Between the finished rotor rows of a high-vacuum turbopump, fixed discs of slanted vanes pass gas on toward the outlet; each disc enters from the sides as two halves, and 6,000 of these halves are needed a year. Measured from the disc's outlet-side face, the rotor row ahead ends 3.5 mm toward the inlet and the next row begins 1 mm beyond; the row ahead is 103 mm across, its blades start at 56 mm diameter and slant at 25° with their outlet edges trailing, and a 34 mm hub turns inside the disc at 60,000 rpm. Two spacer rings of 104 mm bore, with faces 0.5 mm apart, clamp the disc's edge with 280 N inside a 108 mm recess, and a knock may shift the whole stator column 0.5 mm toward the inlet without vanes touching blades.

The half must slip in between rotor rows, carry vanes opposite to the blades and offer a flat edge to clamp. Stamping from 0.5 mm 5052-H32 cuts and bends all 22 vanes together, and this alloy takes the 0.5 mm bend radius.

- **Vanes:** each is slit free on three sides and bent up 28° from a 1.8 mm spoke (0.8 mm at the split). They rise toward the inlet, where there is 3.5 mm of room; the other side has only 1 mm.
- **Number:** at 44 to the full disc, the vanes stand 2.76 mm high. That leaves 0.74 mm to the blades, and 0.24 mm after a 0.5 mm shift. With 34 vanes they would be wider, stand 3.8 mm high and strike the row.
- **Rim:** the outside is 107.8 mm, so the spacers grip a flat band 1.9 mm wide. The vanes end inside the spacers' bore.
- **Bore:** 35.2 mm clears the turning hub by 0.6 mm all round.
- **Split:** each straight edge is set back 0.1 mm, so the halves cannot overlap.

CAD program (build123d, mm):

```python
"""Middle stator half."""

from collections import namedtuple
from math import radians, sqrt, tan
from build123d import *

Stage = namedtuple("Stage", "count pitch root_d blades height angle thick vanes vane_angle")
MIDDLE = Stage(count=2, pitch=9, root_d=56, blades=34, height=4.5, angle=25, thick=0.7, vanes=44, vane_angle=28)
SHEET, STATOR_D, STATOR_BORE, STATOR_SPLIT = 0.5, 107.8, 35.2, 0.1
VANE_TIP_R, SPOKE, SLIT, VANE_BEND_R, BEND_K = 51, 1.8, 0.5, 0.5, 0.38


def vane_outline(stage, margin=0):
    """A vane in the flat, from the edge of its spoke on +x to the slit before the next; margin widens it by the slit."""
    pitch, corners = 360 / stage.vanes, []
    radii = (stage.root_d / 2 - margin, VANE_TIP_R + margin)
    for angle, offset, order in ((0, SPOKE / 2, radii), (pitch, margin - SLIT - SPOKE / 2, radii[::-1])):
        slope = tan(radians(angle))
        corners += [(x, x * slope + offset * sqrt(1 + slope ** 2)) for x in order]
    return corners


def bend_allowance(stage):
    return radians(stage.vane_angle) * (VANE_BEND_R + BEND_K * SHEET)


stage = MIDDLE

root, tip, free_tip, free_root = vane_outline(stage)
hinge = Axis((0, SPOKE / 2, SHEET + VANE_BEND_R), (1, 0, 0))
with BuildPart() as flap:
    with BuildSketch():
        Polygon(root, tip, *[(x, y - bend_allowance(stage)) for x, y in (free_tip, free_root)], align=None)
    extrude(amount=SHEET)
with BuildPart() as vane:
    revolve(flap.faces().sort_by(Axis.Y)[0], hinge, stage.vane_angle)
    add(flap.part.rotate(hinge, stage.vane_angle))
with BuildPart() as half:
    with BuildSketch():
        Circle(STATOR_D / 2)
        Circle(STATOR_BORE / 2, mode=Mode.SUBTRACT)
        split(bisect_by=Plane.XZ.offset(-STATOR_SPLIT), keep=Keep.BOTTOM)
        with PolarLocations(0, stage.vanes // 2, 0, 180):
            Polygon(*vane_outline(stage, SLIT), align=None, mode=Mode.SUBTRACT)
    extrude(amount=SHEET)
    with PolarLocations(0, stage.vanes // 2, 0, 180):
        add(vane.part)

result = half.part
```
